A crank drives two sliding masses that speed up and slow down twice a turn. Design the wheel that evens out its speed and also tells the controller where the crank is. One per printer, 1,500 a year.

The crankshaft turns at 1,500 rpm. It is 8 mm in diameter with a 2 mm wide key standing 0.9 mm proud, and projects 13.5 mm beyond the part below; above that is an M6 thread with washer and nut. A magnetic gear-tooth pickup looks at the rim from 41 mm off the axis and wants a gap of about 1 mm. It needs ferromagnetic teeth and one mark per turn.

Inertia should be at least 0.00035 kg m². The torque alternates, up to 3.5 N m. Paper dust is present; oil is not.

Teeth and inertia both belong at the rim, so one steel disc can do both jobs. The pickup sets the outside diameter at 80 mm, for a 1 mm gap. That suits 78 teeth of module 1, which a standard hob cuts.

A solid disc 14 mm thick has ½ × 7,850 × π × 0.014 × 0.039⁴ = 0.0004 kg m². The thickness also exceeds the shaft's 13.5 mm, so the nut clamps the wheel and not the end of the shaft.

A 5 mm end mill, plunged at the rim, takes away one tooth. A drill would run off, since the cut's centre lies 0.25 mm outside the wheel. The missing pulse marks the crank's angle, and the teeth on either side stay whole.

The bore is 8 mm, with a broached 2 mm keyway. At 3.5 N m the key pushes with 3.5 / 0.004 = 875 N, about 80 MPa on the keyway's side. Free-cutting steel 11SMnPb30 takes that, and turns and hobs quickly.

The model, in FreeCAD:

```python
"""Flywheel."""

import FreeCAD as App
import Part
from FreeCAD import Vector

SHAFT_D = 8
KEY = 2
FLY_T = 14
FLY_TEETH = 78
INDEX_D, INDEX_X = 5, FLY_TEETH / 2 + 1.25  # the missing tooth tells the crank's angle

r = FLY_TEETH / 2

# timing teeth for the pickup
outline = Part.makePolygon(
    [
        Vector(r - 1.25, -0.35, 0),
        Vector(r + 1.2, -1.28, 0),
        Vector(r + 1.2, 1.28, 0),
        Vector(r - 1.25, 0.35, 0),
        Vector(r - 1.25, -0.35, 0),
    ]
)
gap = Part.Face(outline).extrude(Vector(0, 0, FLY_T))
gaps = [
    gap.rotated(Vector(0, 0, 0), Vector(0, 0, 1), (i + 0.5) * 360 / FLY_TEETH)
    for i in range(FLY_TEETH)
]

index = Part.makeCylinder(INDEX_D / 2, FLY_T, Vector(INDEX_X, 0, 0))

keyed_bore = Part.makeCylinder(SHAFT_D / 2, FLY_T).fuse(
    Part.makeBox(SHAFT_D / 2 + KEY / 2, KEY, FLY_T, Vector(0, -KEY / 2, 0))
)  # DIN 6885

wheel = Part.makeCylinder(r + 1, FLY_T).cut(gaps).cut(index).cut(keyed_bore)

result = wheel.removeSplitter()
Part.show(result)
```
